A tracked robot runs on one wide belt. The main rollers end well short of the belt's edges, so a separate wheel on each end of a roller's shaft must carry the edge there. Distances are from the wheel's inner seating face.

- Shaft: 16.98 mm diameter, ending 8 mm past the datum. An M8 end screw with a 24 mm washer, 2 mm thick, clamps the wheel against a 21.5 mm collar at the datum.
- The main roller is 60 mm in diameter; the belt must run level across both.
- A V-guide inside the belt starts 12.47 mm from the datum and stands 4 mm high. The wheel's outer face leads it.
- A fixed plate stands 26 mm from the datum.
- Load: 320 N radial, half the machine's weight on one corner.
- Wet mortar, hosed down.
- 1,200 a year.

The wheel has to match the roller and guide the belt, so two sizes follow at once: 60 mm diameter, and 11.97 mm width, which leaves 0.5 mm beside the V-guide.

It is turned from 6061 aluminium bar and anodised against wear by grit. Anodising doesn't keep out wet mortar, whose alkali (pH 12 to 13) dissolves the oxide and then the aluminium. So the wheel must be hosed clean after every shift, before the mortar sets, and replaced once its rim is pitted. The bore is 17.05 mm, a sliding fit, because the end screw holds the wheel and a fitter must be able to pull it off. At 320 N the bore sees only 320 / (17 × 8) = 2.4 MPa.

The web is 8.5 mm thick. That is 0.5 mm more than the shaft's reach, so the washer clamps the wheel and not the shaft's end. Outside the web, a 48 mm recess takes the washer and leaves a 6 mm rim at full width for the belt and its guide. The rim's two outer edges and the bore's inner end have 0.5 mm chamfers; the one in the bore leads the wheel onto its shaft. The recess's mouth and the bore's outer end are drawn sharp and must be deburred.

The part in build123d (millimetres):

```python
"""Edge wheel. Carries the belt's edge beyond the main roller; its outer face leads the V-guide. z = 0 is the inner seating face."""

from build123d import *

PLATE = 9.53
LEAD_IN = 0.5
TRACK_W = 400
ROLLER_D = 60
RIB_W = 6
RIB_PLAY = 0.5
RUN_HALF = TRACK_W / 2 - RIB_W - RIB_PLAY
SHAFT_D = 17
CHEEK_Y = 146
LANE = 26
CHEEK_OUT = CHEEK_Y + PLATE
WHEEL_WEB = 8.5
UP = (Align.CENTER, Align.CENTER, Align.MIN)


def rod(d, z0, z1, at=((0, 0),), mode=Mode.ADD):
    with Locations(*((x, y, z0) for x, y in at)):
        Cylinder(d / 2, z1 - z0, align=UP, mode=mode)


def bore(d, z0, z1, at=((0, 0),)):
    rod(d, z0, z1, at, Mode.SUBTRACT)


def outline(points, radius=0, corners=None):
    """A polygon with all its corners, or those numbered, rounded."""
    turn = sum(a[0] * b[1] - a[1] * b[0] for a, b in zip(points, [*points[1:], points[0]]))
    with BuildSketch() as face:
        Polygon(*(points if turn > 0 else points[::-1]), align=None)
        if radius:
            wanted = [Vector(p) for k, p in enumerate(points) if corners is None or k in corners]
            fillet([v for v in face.vertices() if any((Vector(v) - p).length < 1e-6 for p in wanted)], radius)
    return face.sketch


def turned(steps, bore_d=0, chamfer=LEAD_IN):
    """The half section of a stepped round piece along z, from (diameter, from, to); both ends and the bore have a lead-in."""
    points = [(d / 2, z) for d, z0, z1 in steps for z in (z0, z1)]
    (r0, z0), (r1, z1), r = points[0], points[-1], bore_d / 2
    points = [(r0 - chamfer, z0), (r0, z0 + chamfer), *points[1:-1], (r1, z1 - chamfer), (r1 - chamfer, z1)]
    inside = [(r + chamfer, z1), (r, z1 - chamfer), (r, z0 + chamfer), (r + chamfer, z0)] if r else [(0, z1), (0, z0)]
    return Plane.XZ * outline([*points, *inside])


width = RUN_HALF - CHEEK_OUT - LANE
with BuildPart() as part:
    revolve(turned([(ROLLER_D, 0, width)], SHAFT_D + 0.05), Axis.Z)
    bore(48, WHEEL_WEB, width)

result = part.part
```
